A rack power unit must show its ratings and safety marks for as long as it is in use. 4,000 labels are needed a year.

Sizes in mm from the centre of the unit's powder-coated steel lid, x across and y along:
- Free field: x from -30 to 47, y from -20 to 142. Vents and screw heads lie outside it.
- The text and marks need at least 25 x 90.
- Only 0.15 of height is left above the lid before the unit outgrows its rack space.
- Units slide in and out just above it, and staff wipe it with mild cleaners.
- Lid temperature up to about 65 °C.

With 0.15 of height to spare, a plate or a riveted tag is out. A self-adhesive polyester film 0.1 thick fits, and it stands wiping and 65 °C where paper would not.

The label is 29 x 96, which leaves a margin of 2 to 3 round the text field. It runs lengthwise and lies wholly on plain sheet, with no hole or screw head under it to lift an edge. The corners have a radius of 0.5, since a sharp corner is the first to peel when a neighbouring unit rubs past. A steel-rule die cuts this outline from printed roll.

The part in CadQuery (millimetres):

```python
"""Label. Origin: the middle of its adhesive side, which lies at x 22.8, y 91 from the lid's centre."""

import cadquery as cq

LABEL_SIZE = (29, 96)
LABEL_T = 0.1
LABEL_R = 0.5

label = (
    cq.Workplane("XY")
    .rect(*LABEL_SIZE)
    .extrude(LABEL_T)
    .edges("|Z")
    .fillet(LABEL_R)
)

result = label
```
